Design the piston of a 50 mm air cylinder with 35 mm of stroke. Positions run rearward from the front cover's inner face.

- The rear cover's inner face is at 46.9 mm. A rubber stop on each side of the piston must stand 1.0 mm proud and may be pressed flat.
- Each stop is a ring 2.6 mm thick and 39.4 mm across with a 30 mm hole, and has a foot 40.8 mm across and 0.8 mm thick. It must stay in place unaided.
- A 26 mm hub on the front cover reaches to 3.0 mm.
- Air enters through 3 mm holes that end 2.7 mm from each cover's face. The piston seal must never cross them.
- Bought rings: seal 50 x 41 x 2.55 mm; guide ring 50 x 47 x 2.5 mm.
- The steel rod has a 19.94 mm shoulder, then a spigot 11.97 mm across and 7.5 mm long.
- Loads: 1,963 N push, 5.9 kN at an end stop.
- Quantity: 5,000 a year.

The length follows from the covers: 46.9 - 35 - 2 × 1.0 = 9.9 mm. Everything must nest inside it.

Both faces have a recess 39.6 mm wide and 1.6 mm deep, undercut to 41 mm, where a stop's foot snaps in. On the rod side, a 27 mm pocket 3.3 mm deep takes the hub even with the stop flat. That leaves a 5.0 mm web. The rod's shoulder bears on it, and the remaining 2.5 mm of spigot is riveted over inside the rear recess. Chamfers of 0.6 mm on the 12 mm hole clear the spigot's root and let the rivet swell in.

The seal groove starts 2.9 mm from the front face, past the air hole at full crush. The guide ring's groove lies behind it. At 49.4 mm the metal stays off the bore.

I turn it from 6061-T6 bar, with rim, both grooves and rod seat in one chucking, so they run true together.

CAD program (CadQuery, mm):

```python
"""Piston. The rod-side face lies on z = 0."""

import cadquery as cq

STROKE = 35
EDGE = 0.3  # edge break
ROOT_R = 0.4  # inside corners of turned shoulders
LENGTH = 65.5
CLIP_LIP = 3
CLIP_T = 2
FLANGE_T = 4.3  # a cover's flange, from its circlip to its inner face
PISTON_D = 49.4  # only the guide ring and the seal touch the bore
PISTON_BEVEL = 1  # on the rod's side: it leaves a ring channel under the feed hole
PISTON_SEAL_AT = 2.9  # front face to the groove: the seal stops short of the feed hole even with the bumper flat
PISTON_SEAL_ROOT = 41
PISTON_SEAL_GROOVE = 2.8
GUIDE_AT = 6.5  # front face to the groove
GUIDE_ROOT = 47
GUIDE_GROOVE = 2.6
RECESS_D = 39.6  # for a bumper, in both faces
RECESS_DEPTH = 1.6
UNDERCUT_D = 41
UNDERCUT_WIDTH = 0.9
NEST_D = 27  # takes the front cover's hub
NEST_DEPTH = 3.3
SPIGOT_HOLE = 12
SPIGOT_CHAMFER = 0.6  # at both ends: one clears the spigot's root, the rivet swells into the other
BUMPER_PROUD = 1
CLIP_DEPTH = CLIP_LIP + CLIP_T
COVER_DEPTH = CLIP_DEPTH + FLANGE_T  # body's face to a cover's inner face; air holds the cover against its circlip
PISTON_DEPTH = COVER_DEPTH + BUMPER_PROUD + STROKE  # body's face to the retracted piston
PISTON_T = LENGTH - COVER_DEPTH - BUMPER_PROUD - PISTON_DEPTH


def rims(part, *places):
    """The circular edges given by pairs of diameter d and height z."""
    return part.edges("%CIRCLE").filter(
        lambda e: any(abs(2 * e.radius() - d) < 0.01 and abs(e.Center().z - z) < 0.01 for d, z in places)
    )


def band(inner, outer, z, width):
    """A ring between two diameters, from z upward."""
    return (
        cq.Workplane("XZ")
        .moveTo(inner / 2, z)
        .rect((outer - inner) / 2, width, centered=False)
        .revolve(360, (0, 0, 0), (0, 1, 0))
    )


rear_floor = RECESS_DEPTH - PISTON_T
piston = cq.Workplane("XY").circle(PISTON_D / 2).extrude(-PISTON_T)
piston = piston.faces(">Z").edges().chamfer(PISTON_BEVEL)
piston = piston.cut(band(PISTON_SEAL_ROOT, PISTON_D, -PISTON_SEAL_AT - PISTON_SEAL_GROOVE, PISTON_SEAL_GROOVE))
piston = piston.cut(band(GUIDE_ROOT, PISTON_D, -GUIDE_AT - GUIDE_GROOVE, GUIDE_GROOVE))
for recess_z, undercut_z in ((-RECESS_DEPTH, -RECESS_DEPTH), (-PISTON_T, rear_floor - UNDERCUT_WIDTH)):
    piston = piston.cut(band(0, RECESS_D, recess_z, RECESS_DEPTH))
    piston = piston.cut(band(0, UNDERCUT_D, undercut_z, UNDERCUT_WIDTH))
piston = piston.faces(">Z").workplane(origin=(0, 0, 0)).cboreHole(SPIGOT_HOLE, NEST_D, NEST_DEPTH)
piston = rims(piston, (NEST_D, -NEST_DEPTH)).fillet(ROOT_R)
piston = rims(piston, (SPIGOT_HOLE, -NEST_DEPTH), (SPIGOT_HOLE, rear_floor)).chamfer(SPIGOT_CHAMFER)
piston = rims(piston, (RECESS_D, 0), (RECESS_D, -PISTON_T), (PISTON_D, -PISTON_T)).chamfer(EDGE)

result = piston
```
